Each gripper finger hangs on two pairs of links. One pair is driven; this one only steers the finger, so that it stays nearly parallel.

With the gripper 42 mm open, measured from the link's fixed pin, the finger's pin is 89 forward and 7 outward. Both pins are 6 mm steel. The fixed one is held in the gripper's frame; the other passes through the finger, which turns on it.

The link moves in a slot 6 mm wide between finger and frame. The driven link, 14 wide, shares that slot. With the fingers fully open, its centre line passes 14.9 from our fixed pin. The swing is about 106°.

Squeezing hard with 11 kg in the fingers pushes about 900 N through each link. Use is slow and occasional, in dirt. Four per robot, 400 a year.

It is a strut between two pins, so I make it a flat bar with round ends, 89.3 between centres, milled from 7075.

The slot gives the thickness: 5 mm leaves 1 mm to share between finger and frame. The driven link gives the width. At 14, the two links pass with about 0.9 mm between them when the fingers are wide open, so it can't be wider.

Strength is no problem: 900 N over the 8 x 5 mm beside a hole is 23 MPa. The pin presses on the hole with 30 MPa, which a plain hole stands at this slow and rare motion, so I fit no bush. The hole on the fixed pin is 6.05 and turns freely. The other is 5.98 and grips its pin, so that the turning happens in the much thicker finger.

The model, in CadQuery:

```python
"""Guide link."""

import math
import cadquery as cq

SNUG = 0.02
GUIDE_LINK = ((328, 53), (417, 60))
LINK_T = 5
LINK_W = 14
LINK_PIN = 6
PIN_PLAY = 0.05

length = math.dist(*GUIDE_LINK)

result = (
    cq.Workplane("XY", origin=(0, 0, -LINK_T / 2))
    .pushPoints([(length / 2, 0)])
    .slot2D(length + LINK_W, LINK_W)
    .pushPoints([(length, 0)])
    .circle((LINK_PIN - SNUG) / 2)
    .pushPoints([(0, 0)])
    .circle((LINK_PIN + PIN_PLAY) / 2)
    .extrude(LINK_T)
)
```
